- Pours boiling water from a steel kettle jug in a clean stream; a bright, visible part.
- Datum: table and kettle axis.
- Shell: 0.6 mm stainless, outer radius 53.5 mm at 174 mm height, where the wall leans in by about 20°.
- Pouring hole there: 28 mm. A notch at its side reaches 15.7 mm from the hole's centre and must be covered.
- Filter hooks stand 3.5 mm out of the hole, at 14.5 mm from its centre.
- Hot water stands up to 151 mm high.
- Room: up to 110 mm from the axis and 205 mm above the table.
- The joint must be watertight for five years of daily boiling and carries the earth connection.
- 200,000 a year.

A lasting, conductive joint to stainless sheet means a weld, so the spout is 304 too, 0.6 mm like the wall it joins. It is drawn as a cone without undercut.

The cone rises at 30° and narrows by 15° a side. Where it meets the shell it is about 35 mm across, enough to cover the notch and clear the hooks. A 2 mm blend leads into a flange, trimmed to 42 mm and struck to the shell's curve with 0.08 mm left for the weld, which runs all round.

A slanting, curved cut opens the top and leaves a pointed lip 86.5 mm from the axis and 182.5 mm up, over 30 mm above the hot water. That cut makes a sharp edge, so the piece is tumbled before it is polished.

CAD program (CadQuery, mm):

```python
"""Spout. Its axis is z, with the cone's apex at the origin; the flange is trimmed round, and the lip from the side."""

from math import copysign, radians, sin, tan
import cadquery as cq

SHELL_T = 0.6
WAIST_R = 83
WAIST_Z = 54
TOP_Z = 207
SHELL = [(WAIST_R, WAIST_Z, 0), (WAIST_R, 102, 210), (48.9, 185, 120), (46, TOP_Z, 3), (0, TOP_Z, 0)]
SPOUT_APEX, SPOUT_RISE, SPOUT_TAPER, SPOUT_TIP, SPOUT_LONG, WELD_GAP = (110, 0, 206), 30, 15, 29, 74, 0.08
SPOUT_BLEND, SPOUT_FLANGE, SPOUT_FLANGE_DROP = 2, 42, 1.3
SPOUT_LIP = [(60, 194.5), (76, 189), (90, 180)]
POUR_D = 28


def beside(line, gap):
    """The same line of corners, moved to its left."""
    points = [cq.Vector(u, v) for u, v, _ in line]
    normals = [cq.Vector(a.y - b.y, b.x - a.x).normalized() for a, b in zip(points, points[1:])]
    moved = []
    for p, (_, _, radius), a, b in zip(points, line, normals[:1] + normals, normals + normals[-1:]):
        q = p + (a + b) * (gap / (1 + a.dot(b)))
        moved.append((q.x, q.y, radius and max(radius - gap * copysign(1, a.cross(b).z), 0)))
    return moved


def turned(corners):
    """The corners (r, z, fillet radius), turned about z; the first corner is sharp."""
    profile = cq.Workplane("YZ").moveTo(*corners[0][:2])
    for before, (u, v, radius), after in zip(corners, corners[1:], corners[2:] + corners[:1]):
        if not radius:
            profile = profile.lineTo(u, v)
            continue
        p = cq.Vector(u, v)
        a = (cq.Vector(*before[:2]) - p).normalized()
        b = (cq.Vector(*after[:2]) - p).normalized()
        half = a.getAngle(b) / 2
        start = p + a * (radius / tan(half))
        middle = p + (a + b).normalized() * (radius / sin(half) - radius)
        end = p + b * (radius / tan(half))
        profile = profile.lineTo(start.x, start.y).threePointArc((middle.x, middle.y), (end.x, end.y))
    return profile.close().revolve(360, (0, 0, 0), (0, 1, 0))


def filled(line):
    """The solid that a line from or to the axis encloses."""
    _, end, _ = max(line[0], line[-1])
    return turned(line + [(0, end, 0)])


def vessel(gap=0):
    """All that lies inside the shell's outer face, or a face that far inside it."""
    return filled(beside(SHELL, gap))


def on_spout_axis(body):
    """A body of the vessel's frame, in the spout's frame."""
    x, y, z = SPOUT_APEX
    return body.translate((-x, -y, -z)).rotate((0, 0, 0), (0, 1, 0), SPOUT_RISE - 90)


def spout_form(gap=0):
    """All that lies inside the spout's outer face, or a face that far inside it: a cone blended into a flange on the shell."""
    apex, slope = gap / sin(radians(SPOUT_TAPER)), tan(radians(SPOUT_TAPER))
    root = on_spout_axis(vessel(gap - SHELL_T - WELD_GAP)).intersect(
        cq.Workplane("XY").circle(SPOUT_FLANGE / 2 + 6).extrude(-SPOUT_LONG - 8)
    )
    cone = filled([
        (0, -SPOUT_TIP - gap, 0),
        ((SPOUT_TIP + gap - apex) * slope, -SPOUT_TIP - gap, 2.5 - gap),
        ((SPOUT_LONG - apex) * slope, -SPOUT_LONG, 0),
    ])
    # the seam between cone and flange lies well inside the flange's rim and below the tip
    seam = cq.selectors.BoxSelector(
        (-SPOUT_FLANGE / 2, -SPOUT_FLANGE / 2, -SPOUT_LONG),
        (SPOUT_FLANGE / 2, SPOUT_FLANGE / 2, -SPOUT_TIP - 10),
        boundingbox=True,
    )
    return root.union(cone).edges(seam).fillet(SPOUT_BLEND + gap)


flange = cq.Workplane("XY", origin=(SPOUT_FLANGE_DROP, 0, 0)).circle(SPOUT_FLANGE / 2).extrude(-SPOUT_LONG)

lip = (
    cq.Workplane("XZ")
    .moveTo(*SPOUT_LIP[0])
    .threePointArc(*SPOUT_LIP[1:])
    .lineTo(SPOUT_APEX[0], SPOUT_LIP[-1][1])
    .lineTo(SPOUT_APEX[0], TOP_Z)
    .lineTo(SPOUT_LIP[0][0], TOP_Z)
    .close()
    .extrude(POUR_D, both=True)
)

spout = spout_form().cut(spout_form(SHELL_T)).intersect(flange).cut(on_spout_axis(lip))

result = spout
```
